This is the backbone of a 0.9 kg electronics carrier that lifts out of a buoy's pipe; 50 a year. It stands upright on the pipe's centre plane and must pass a 100 mm circle. Datum: middle of its lower edge, x across, y up.

- Support blocks clamp both faces with M4 studs at (±8, 26). They rest on two 33.4 mm pipe stubs, square to the plate, which end 33 mm from its faces; the stubs' axis is at y = 0.8.
- A 6 mm disc sits at y = 366, with a central slot 6.3 mm wide and straight for 60 mm. Its 2.9 × 16 screws come down at x = ±40.
- Boards stand on M3 studs at (±33, 237.8 ±22) on one face and (±19, 237.8 ±19) on the other.
- Motor controllers, 26 × 52 × 9 mm, lie at (-29, 111) and (29, 111) on opposite faces; a 26 mm wide drying sachet at (29, 305). Straps are 3.6 × 1.2 mm.
- Leads up to 4 mm thick change faces near y = 161 and 323.
- A 4 mm cord loop lifts it at the top.

Upside down, it passes on 35 N from the studs to the disc. The air may be damp.

I rout the plate from 6 mm HDPE: it doesn't mind damp, insulates, and takes threads good enough for light boards. It is 96 mm wide, so its corners lie 48.1 mm from the pipe's axis, inside the 50 mm allowed.

At 366 mm the plate steps in to a 60 mm tongue that passes through the disc and ends at 391 mm. The shoulders carry the disc. A round relief in each inner corner lets it sit flat, and a 2.3 mm pilot, 13 mm deep, takes each screw. The shoulders also push on the disc when the buoy hangs upside down.

Eight M3 threads hold the board studs directly, so no nuts stand on the far face. Ten 4.5 mm holes pass the straps on either side of controllers and sachet. Two windows, 28 × 14 mm, let leads change faces without going round the edge. The lifting hole is 6 mm, with 5 mm of plate above it for a load of about 9 N. The lower edge has a half-round notch of 35 mm diameter.

The part in FreeCAD (millimetres):

```python
"""Sled plate, drawn from the middle of its lower edge, x across, y up.

Names that end in _H, and the heights in WINDOWS and TIES, count from the outside bottom of the buoy's hull; the plate's lower edge is at SLED_H.
Names that end in _Y are places across the plate, along its x; STUD_Z is up the plate from its lower edge.
"""

import FreeCAD as App
import Part
from FreeCAD import Vector

SHEET = 6  # HDPE
THRUST_H = 416
STUB_D = 33.4
SLED_W, SLED_L, SLED_R = 96, 391, 4
SADDLE_NOTCH_D = 35
SLED_H = THRUST_H + STUB_D / 2 - SADDLE_NOTCH_D / 2  # the support blocks' notches rest on the pipe stubs
TONGUE_W = 60
TONGUE_L = 25
TONGUE_RELIEF = 2.6
STUD_HOLE = 4.5
STUD_Y = 8
STUD_Z = 26
TOP_SCREW_Y = 40
TOP_SCREW_PILOT = 2.3
TOP_SCREW_DEPTH = 13
LOOP_HOLE = 6
LOOP_Y = -20
LOOP_H = 798
WINDOW_L, WINDOW_W, WINDOWS = 28, 14, ((-26, 576), (-18, 738))  # cable windows: x, height
ESC_W = 26
ESC_Y = 29
ESC_H = 526
TIE_T = 1.2
TIE_HOLE = 4.5
TIE_PITCH = 28
DESICCANT_H = 720
TIES = [(side, -side * ESC_Y, ESC_H + k * TIE_PITCH / 2) for side in (-1, 1) for k in (-1, 1)] + [(1, ESC_Y, DESICCANT_H)]  # face, x, height
STANDOFF_M = 3
CARRIER_H = 653
CARRIER_HOLES = [(x, y) for x in (-33, 33) for y in (-22, 22)]
RECEIVER_H = 653
RECEIVER_HOLES = [(x, y) for x in (-19, 19) for y in (-19, 19)]
PLATE_STUDS = [(y, STUD_Z) for y in (-STUD_Y, STUD_Y)]
PLATE_TIE_HOLES = [(y + k * (ESC_W + TIE_T) / 2, h - SLED_H) for _, y, h in TIES for k in (-1, 1)]
PLATE_TAPS = [(x, CARRIER_H - SLED_H + y) for x, y in CARRIER_HOLES] + [(x, RECEIVER_H - SLED_H + y) for x, y in RECEIVER_HOLES]


def lines(*points):
    return Part.makePolygon([Vector(x, y, 0) for x, y in points]).Edges


def arc(*points):
    return [Part.Arc(*[Vector(x, y, 0) for x, y in points]).toShape()]


def prism(edges):
    return Part.Face(Part.Wire(edges)).extrude(Vector(0, 0, SHEET))


def window(x, y):
    r = WINDOW_W / 2
    a, b = x - WINDOW_L / 2 + r, x + WINDOW_L / 2 - r
    return prism(
        lines((a, y - r), (b, y - r))
        + arc((b, y - r), (b + r, y), (b, y + r))
        + lines((b, y + r), (a, y + r))
        + arc((a, y + r), (a - r, y), (a, y - r))
    )


def holes(diameter, places):
    return [Part.makeCylinder(diameter / 2, SHEET, Vector(x, y, 0)) for x, y in places]


shoulder = SLED_L - TONGUE_L
relief_top = shoulder + 2 * TONGUE_RELIEF
w, t, n = SLED_W / 2, TONGUE_W / 2, SADDLE_NOTCH_D / 2

# the reliefs let the disc sit flat on the shoulders
plate = prism(
    arc((-n, 0), (0, n), (n, 0))
    + lines((n, 0), (w, 0), (w, shoulder), (t, shoulder))
    + arc((t, shoulder), (t - TONGUE_RELIEF, shoulder + TONGUE_RELIEF), (t, relief_top))
    + lines((t, relief_top), (t, SLED_L), (-t, SLED_L), (-t, relief_top))
    + arc((-t, relief_top), (-t + TONGUE_RELIEF, shoulder + TONGUE_RELIEF), (-t, shoulder))
    + lines((-t, shoulder), (-w, shoulder), (-w, 0), (-n, 0))
)

# upright edges at the plate's lower corners and the tongue's top corners
corners = []
for e in plate.Edges:
    c = e.CenterOfMass
    if abs(c.z - SHEET / 2) < 0.01:
        if abs(c.y - SLED_L) < 0.01 or (abs(c.y) < 0.01 and abs(c.x) > TONGUE_W / 2):
            corners.append(e)
plate = plate.makeFillet(SLED_R, corners)

cuts = [window(y, h - SLED_H) for y, h in WINDOWS]
cuts += holes(STUD_HOLE, PLATE_STUDS)
cuts += holes(TIE_HOLE, PLATE_TIE_HOLES)
cuts += holes(LOOP_HOLE, [(LOOP_Y, LOOP_H - SLED_H)])
cuts += holes(STANDOFF_M, PLATE_TAPS)
for y in (-TOP_SCREW_Y, TOP_SCREW_Y):
    cuts.append(Part.makeCylinder(TOP_SCREW_PILOT / 2, TOP_SCREW_DEPTH, Vector(y, shoulder, SHEET / 2), Vector(0, -1, 0)))

result = plate.cut(cuts)
Part.show(result)
```
